Three of these hold a robot's connector plate, with its fan and sockets, at a distance behind the drive box. The box's rear face and the plate's front face are 349 mm apart. At the box end an M8 steel stud stands 12.5 mm out of the face; at the other end an M6 countersunk screw comes through the plate and reaches 10 mm in. A tug on the leads can push the plate sideways with about 100 N, shared by the three. The place is dry and fan-cooled, and 300 are needed a year.

A spacer this long has to be screwed down firmly by hand, so I want a section that a spanner grips anywhere. Hexagon bar gives that as bought: saw it, face it to 349 mm, and tap both ends.

I choose 19 mm across flats in 6061-T6. One post's share of the tug, 33 N at 349 mm, bends it with 11.6 N m, or about 16 MPa. Even as a free cantilever it would give less than 1 mm. Steel would be stiffer still, but each post would weigh about 0.85 kg instead of 0.3.

The M8 thread is 15 mm deep, so the 12.5 mm of stud can't bottom before the face seats. The M6 thread is 13 mm deep for the 10 mm of screw. The bar needs no other machining.

CAD program (FreeCAD, mm):

```python
"""Cover post."""

import math
import FreeCAD as App
import Part
from FreeCAD import Vector

WALL_BACK = 98
COVER_BACK = 460
COVER_WALL = 3
PANEL_T = 6
GASKET_GAP = 4
BUSH_L = GASKET_GAP + COVER_WALL
PANEL_Y = COVER_BACK - BUSH_L - PANEL_T
COVER_POST_FLATS = 19
COVER_POST_L = PANEL_Y - WALL_BACK
PITCH = {3: 0.5, 4: 0.7, 5: 0.8, 6: 1, 8: 1.25, 10: 1.5}
TAPPED = {3: 8, 4: 12, 5: 13, 6: 13, 8: 15}   # depth of blind threads
Z = Vector(0, 0, 1)


def drilled_depth(d):
    return TAPPED[d] + 3 * PITCH[d]


def blind_holes(shape, places, d, depth):
    """Drilled holes with their points, into the material against each place's z axis."""
    for origin, z_dir in places:
        down = z_dir * -1
        shape = shape.cut(Part.makeCylinder(d / 2, depth, origin, down))
        point_l = d / 2 * math.tan(math.radians(20))
        shape = shape.cut(Part.makeCone(d / 2, 0, point_l, origin + down * depth, down))
    return shape


def tapped_holes(shape, places, d):
    shape = blind_holes(shape, places, d - PITCH[d], drilled_depth(d))
    for origin, z_dir in places:
        shape = shape.cut(Part.makeCylinder(d / 2, TAPPED[d], origin, z_dir * -1))
    return shape


corner_r = COVER_POST_FLATS / 2 / math.cos(math.radians(30))
corners = [Vector(corner_r * math.cos(math.radians(60 * i)),
                  corner_r * math.sin(math.radians(60 * i)), 0) for i in range(6)]
hexagon = Part.Face(Part.makePolygon(corners + corners[:1]))
post = hexagon.extrude(Z * COVER_POST_L)
post = tapped_holes(post, [(Vector(0, 0, 0), Z * -1)], 8)
post = tapped_holes(post, [(Vector(0, 0, COVER_POST_L), Z)], 6)

result = post
Part.show(result)
```
